The torch lift needs an upper end stop that also carries its home switch. 100 a year.

Origin: centre of the lift, front face of its 10 mm base plate, top end of the guide rails. x right as seen from the front, y forward, z up.

- A saddle rises to z = 0 and must stop there. It fills x = ±46, y = 28 to 72. A stalled motor pushes it with 1000 N.
- The lift screw, 12 in diameter, runs at x = 0, y = 48.
- A rib on the base, 2 high and from x = −17.5 to 17, is interrupted between z = −1 and 27.
- M4 screws come through the base at x = 20, z = 19 and x = 33, z = 9, reaching 10 mm in.
- The switch needs a face at y = 34, with M3 screws at x = 15.9, z = 9.35 and x = 38.1, z = 19.65, reaching 5.7 in.
- One cable tie, M4, on the right side at y = 25, z = 20.

A small block does all of this, milled from 6061-T6 and anodised. It spans x = 10 to 42, clear of the screw, and is 34 deep and 27 high.

The saddle begins at y = 28, so 6 mm of the block's depth meets it: 1000 N / (32 × 6) = 5 MPa. The block stands in the gap in the rib, whose upper end backs it over 7 × 2 mm at 71 MPa. This spares the two M4 screws the direct thrust, but not its leverage, as the thrust is centred 30 mm in front of that backing and 12.5 mm to its right. The first tilts the block about its top edge with 30 N m, which pulls the lower screw with 1.4 kN and the upper with 0.6 kN. The second turns it with 12.5 N m, or 0.76 kN of shear in each screw, as they stand 16.4 mm apart. On 8.78 mm² the lower screw thus sees 159 MPa in tension and 87 MPa in shear, together 219 MPa, where class 8.8 yields at 640 MPa.

Their threads are 12 deep and come from behind, which leaves the front free for the switch on two M3 threads, 8 deep. The tie's M4 thread enters from the right. Its hole meets the tip of one M3 hole, but that screw ends 1.3 mm short of it.

CAD program (build123d, mm):

```python
"""Lift stop. Here y runs to the rear, with the base plate's front face at y = -19; x and z are the brief's."""

from build123d import *

RIGHT, BACK, UP = Vector(1, 0, 0), Vector(0, 1, 0), Vector(0, 0, 1)
FRONT = -BACK
SIDES = (-1, 1)
PLATE = 6
PITCH = {3: 0.5, 4: 0.7, 5: 0.8, 6: 1, 8: 1.25, 10: 1.5, 16: 1.5}  # coarse, but for M16
TAP_DRILL = {3: 2.5, 4: 3.3, 5: 4.2, 6: 5, 8: 6.8, 16: 14.5}
POINT = 0.3  # length of a 118 degree drill's point, in diameters
SWITCH_T = 10.3
SWITCH_HOLES_X = 22.2
SWITCH_HOLES_Y = 10.3
TRUCK_GAP = 3
WEB_OUT = -TRUCK_GAP - PLATE
SWITCH_REACH = 14.5  # from a switch's middle to its roller, pressed by 2.7 of its 3
LIFT_W = 84
LIFT_T = 10
LIFT_FACE = WEB_OUT - LIFT_T
GUIDE_L = 220
GUIDE_Z = 1055
GUIDE_Z1 = GUIDE_Z + GUIDE_L / 2
BUFFER_L = 34  # reach of the lift's stop
STOP_SCREWS = ((20, 1184), (33, 1174))
STOP_X0, STOP_H, HOME_X = 10, 27, 27
CRADLE_THREAD = 8
STOP_TIE = (LIFT_W / 2, LIFT_FACE - 25, GUIDE_Z1 + 20)


def at(point, way=UP, x=None):
    """A place whose z points along way."""
    way = Vector(way)
    return Location(Plane(Vector(point), x_dir=x or (RIGHT if abs(way.Z) > 0.9 else UP.cross(way)), z_dir=way))


def facing(way, points):
    """Places for holes and fasteners on a face that looks along way."""
    return [at(point, way) for point in points]


def outline(corners):
    """A flat shape through corners (x, y) or (x, y, radius)."""
    with BuildSketch() as shape:
        Polygon(*[c[:2] for c in corners], align=None)
        for x, y, radius in [c for c in corners if len(c) == 3]:
            fillet(shape.vertices().sort_by_distance((x, y, 0))[0], radius)
    return shape.sketch


def block(x0, x1, y0, y1, z0, z1):
    return Solid.make_box(x1 - x0, y1 - y0, z1 - z0, Plane((x0, y0, z0)))


def turned(profile):
    """A round body about z from its half section (r, z)."""
    with BuildPart() as body:
        with BuildSketch(Plane.XZ):
            add(outline(profile))
        revolve(axis=Axis.Z)
    return body.part


def blind_thread(d, deep):
    """The room of a thread below z = 0, with its core hole three pitches deeper and the drill's point."""
    core, floor = TAP_DRILL[d] / 2, -deep - 3 * PITCH[d]
    return turned([(0, floor - POINT * TAP_DRILL[d]), (core, floor), (core, -deep), (d / 2, -deep), (d / 2, 0), (0, 0)])


def switch_holes(place):
    """The two screw holes of a switch, on its side face z = 0."""
    return [(place * Pos(s * SWITCH_HOLES_X / 2, -s * SWITCH_HOLES_Y / 2, 0)).position for s in SIDES]


HOME_SWITCH = at((HOME_X, LIFT_FACE - BUFFER_L - SWITCH_T, GUIDE_Z1 + SWITCH_REACH), BACK, RIGHT)

with BuildPart() as stop:
    add(block(STOP_X0, LIFT_W / 2, LIFT_FACE - BUFFER_L, LIFT_FACE, 0, STOP_H))
    with Locations(*facing(BACK, [(x, LIFT_FACE, z - GUIDE_Z1) for x, z in STOP_SCREWS])):
        add(blind_thread(4, 12), mode=Mode.SUBTRACT)
    with Locations(*facing(FRONT, [(p.X, LIFT_FACE - BUFFER_L, p.Z - GUIDE_Z1) for p in switch_holes(HOME_SWITCH)])):
        add(blind_thread(3, 8), mode=Mode.SUBTRACT)
    with Locations(Pos(0, 0, -GUIDE_Z1) * at(STOP_TIE, RIGHT)):
        add(blind_thread(4, CRADLE_THREAD), mode=Mode.SUBTRACT)

result = stop.part
```
